- Forms the two inner walls of a small hood over a safety scanner at a robot's front right corner.
- Datum: the inner corner of the square notch in the deck, level with the deck's top. The deck is 2 mm thick, and its edges run forward and to the right from there.
- The hood's outer wall meets this part 108 mm forward and 103 mm to the right. Its lower edge is 80 mm below the datum, and this part must end level with it.
- The hood's lid rests 74 mm above the datum.
- The frame's corner and the scanner's bracket cross under the datum diagonally. They reach 34 mm along each edge and up to 17 mm below the datum.
- The scanner's 6 mm cable and the safety edge's 3 mm lead cross under the edge that runs forward, up to about 50 mm from the datum and some 30 to 65 mm below it.
- The deck and hood lift off upward as one.
- Loads: knocks only. Paint splashes.
- 100 a year.

Two walls at a right angle make one bent sheet, which saves a weld in the corner. It is 2 mm S235, laser-cut and bent once, then welded to the deck, outer wall and lid and powder coated with them. The legs are 108 and 103 mm long, and the full height is 154 mm, from the lid down to the outer wall's lower edge.

The frame and bracket stand where the bend would come down, so the blank is notched there. The notch runs 57 mm forward and 49 mm to the right, which leaves about 23 and 15 mm beside the bracket. The forward side is longer because the cable and the lead pass there, with about 7 mm to spare. Its top is 12 mm below the datum, 5 mm above the bracket, so the deck can be lowered on without touching.

That still leaves 10 mm of wall under the deck for the weld. Beyond the notch, a strip of each leg runs down to full depth and closes the hood against the outer wall.

The part in CadQuery (millimetres):

```python
"""Hood back. The brief's datum lies at (-343, -485, 579); forward is -y, the robot's right is -x and z is up."""

import cadquery as cq

SHEET = 2
DECK_Z, HOOD_X, HOOD_Y, HOOD_Z = 579, (-448, -343), (-595, -485), (499, 655)

hood = (
    cq.Workplane("XY", origin=(0, 0, HOOD_Z[0]))
    .moveTo(HOOD_X[1], HOOD_Y[0] + SHEET)
    .lineTo(HOOD_X[1], HOOD_Y[1] - 2 * SHEET)
    .tangentArcPoint((HOOD_X[1] - 2 * SHEET, HOOD_Y[1]), relative=False)
    .lineTo(HOOD_X[0] + SHEET, HOOD_Y[1])
    .lineTo(HOOD_X[0] + SHEET, HOOD_Y[1] - SHEET)
    .lineTo(HOOD_X[1] - 2 * SHEET, HOOD_Y[1] - SHEET)
    .tangentArcPoint((HOOD_X[1] - SHEET, HOOD_Y[1] - 2 * SHEET), relative=False)
    .lineTo(HOOD_X[1] - SHEET, HOOD_Y[0] + SHEET)
    .close()
    .extrude(HOOD_Z[1] - SHEET - HOOD_Z[0])
)

# over the frame and the scanner's bracket
hood = hood.cut(
    cq.Workplane("XY", origin=(-392, -542, 0)).box(392, 542, DECK_Z - 12, centered=False)
)

result = hood
```
